This is the outer skin of the left service door of a hospital robot, 200 a year. It is wiped with disinfectant, sees 10 to 40 °C, and should be light.

Datum: floor, centreline, drive axle. The outer face lies 275 mm out. The opening runs from the front shell, 195 ahead, to a trim 228 behind, and from the steel base plate at height 104 to a band at 961. At the upper rear corner the trim curves with a radius of 80. The door turns 105° about an upright axis 255 out and 168 ahead, with 2 mm of tolerance in height. Bolt heads 27 mm from that axis stand up to height 116.

A stiff liner is bonded inside, from 186 ahead to 221 behind; it carries the hinges. Together they must bear 100 N at the free edge when open. A lock, 19 mm with 16 across flats, sits 80 behind at height 158. A pull needs a 64 by 36 cut-out, 15 behind at height 160.

A light panel 849 by 419 mm, 200 times a year, suits thermoforming: one cheap tool, then a router for edge and holes. I use 3 mm ABS with 3° of draft and a return 13 mm deep, which hides the liner's edge and stiffens the rim.

Front and rear gaps are 2 mm. Against the steel frame the skin grows 849 × 78e-6 × 30 = 2 mm in height. With 2 mm of tolerance that makes 4, so I leave 5 mm at the top. The upper rear corner has a radius of 78, so that the gap along the trim widens smoothly from 2 mm at the rear to 5 at the top. The lower front corner is rounded to 28 because it swings inward over the bolt heads.

Two upright scoops, 602 mm long, 44 wide and 9 deep, keep the large flat from drumming. The lock's hole has flats, so the barrel can't turn with the key.

The model, in FreeCAD:

```python
"""Left door."""

import math
import FreeCAD as App
import Part
from FreeCAD import Vector

WIDTH = 550
SIDE = WIDTH / 2
WALL, DRAFT, GAP = 3, 3, 2  # of the formed covers
SLOPE = math.tan(math.radians(DRAFT))
SEAM_Y = -195  # where the front shell ends
RIM_Z = (961, 989)
TRIM_Y = (228, 262)
TRIM_R = (80, 90)
PANEL_LOW = 107  # foot of doors, trims and rear cover
DOOR_PLAY = 4  # 2 for the frame's and the glued hinges' tolerance, 2 for the door's growth over 30 K
DOOR_TOP = RIM_Z[0] - DOOR_PLAY - 1
DOOR_DEEP, DOOR_HEEL = 13, 28  # the round at its lower front corner swings over the frame's bolts
SCOOP_Y, SCOOP_Z = (-57, 195), (286, 888)
SCOOP_DENT = dict(mouth=(-44, 0, 0, SCOOP_Z[1] - SCOOP_Z[0]), runs=(32, 2, 6, 6), depth=9)
PULL_AT = (15, 160)
LOCK_AT = (80, 158)
LOCK_D = 19
LOCK_FLAT = 16
PULL_CUT = (64, 36)


def outline(x, *corners):
    """A closed wire at x through square corners (y, z, radius)."""
    points = [Vector(x, y, z) for y, z, r in corners]
    count = len(points)
    starts, mids, ends = [], [], []
    for i, p in enumerate(points):
        r = corners[i][2]
        back = (points[i - 1] - p).normalize()
        ahead = (points[(i + 1) % count] - p).normalize()
        starts.append(p + back * r)
        mids.append(p + (back + ahead) * (r * (1 - math.sqrt(0.5))))
        ends.append(p + ahead * r)
    edges = []
    for i in range(count):
        edges.append(Part.Arc(starts[i], mids[i], ends[i]).toShape())
        edges.append(Part.LineSegment(ends[i], starts[(i + 1) % count]).toShape())
    return Part.Wire(edges)


def dent(place, wall, mouth, runs, depth):
    """A formed pocket, as seen wall below the outer skin. runs: how far each of its four sides leans in."""
    sections = []
    for z in (-depth - wall, 1):
        a, b, c, d = (-z * run / depth - wall * math.hypot(run, depth) / depth for run in runs)
        y0, y1 = mouth[0] + a, mouth[1] - b
        z0, z1 = mouth[2] + c, mouth[3] - d
        corners = [(y0, z0), (y1, z0), (y1, z1), (y0, z1), (y0, z0)]
        sections.append(Part.makePolygon([place + Vector(z, u, v) for u, v in corners]))
    pocket = Part.makeLoft(sections, True, True)
    return pocket.makeFillet(2.5 + wall, [e for e in pocket.Edges if e.CenterOfMass.x < place.x + 0.9])


def round_mouths(body, wall):
    skin = max(body.Faces, key=lambda f: f.CenterOfMass.x)
    outer = skin.OuterWire
    edges = [e for mouth in skin.Wires if not mouth.isSame(outer) for e in mouth.Edges]
    return body.makeFillet(3.5 - wall, edges)


def door_body(wall=0, past=0):
    shrink = wall - past * SLOPE
    base, skin = SIDE - DOOR_DEEP - past, SIDE - wall
    sections = []
    for x, inset in ((base, shrink), (skin, shrink + (skin - base) * SLOPE)):
        front, rear = SEAM_Y + GAP + inset, TRIM_Y[0] - GAP - inset
        low, top = PANEL_LOW + inset, DOOR_TOP - inset
        sections.append(outline(
            x,
            (front, low, DOOR_HEEL - inset),
            (rear, low, 7 - inset),
            (rear, top, TRIM_R[0] - GAP - inset),
            (front, top, 7 - inset),
        ))
    body = Part.makeLoft(sections, True, True)
    body = body.makeFillet(4 - wall, [e for e in body.Edges if e.CenterOfMass.x > skin - 0.01])
    for y in SCOOP_Y:
        body = body.cut(dent(Vector(SIDE, y, SCOOP_Z[0]), wall, **SCOOP_DENT))
    return round_mouths(body, wall)


def make_left_door():
    door = door_body().cut(door_body(WALL, 5))

    # both holes run from 1 inside the skin to 1 outside it
    x, length = SIDE - WALL - 1, WALL + 2

    y, z = LOCK_AT
    flat = LOCK_FLAT + 0.2
    lock_hole = Part.makeCylinder(LOCK_D / 2 + 0.1, length, Vector(x, y, z), Vector(1, 0, 0))
    lock_hole = lock_hole.common(Part.makeBox(length, flat, 2 * LOCK_D, Vector(x, y - flat / 2, z - LOCK_D)))
    lock_hole = lock_hole.makeFillet(2.05, [
        e for e in lock_hole.Edges
        if abs(e.CenterOfMass.x - x - length / 2) < 0.01 and abs(e.CenterOfMass.y - y) > 1
    ])

    y, z = PULL_AT
    w, h = PULL_CUT[0] / 2, PULL_CUT[1] / 2
    pull = outline(x, (y - w, z - h, 4), (y + w, z - h, 4), (y + w, z + h, 4), (y - w, z + h, 4))
    pull_hole = Part.Face(pull).extrude(Vector(length, 0, 0))

    return door.cut(lock_hole).cut(pull_hole)


result = make_left_door()
Part.show(result)
```
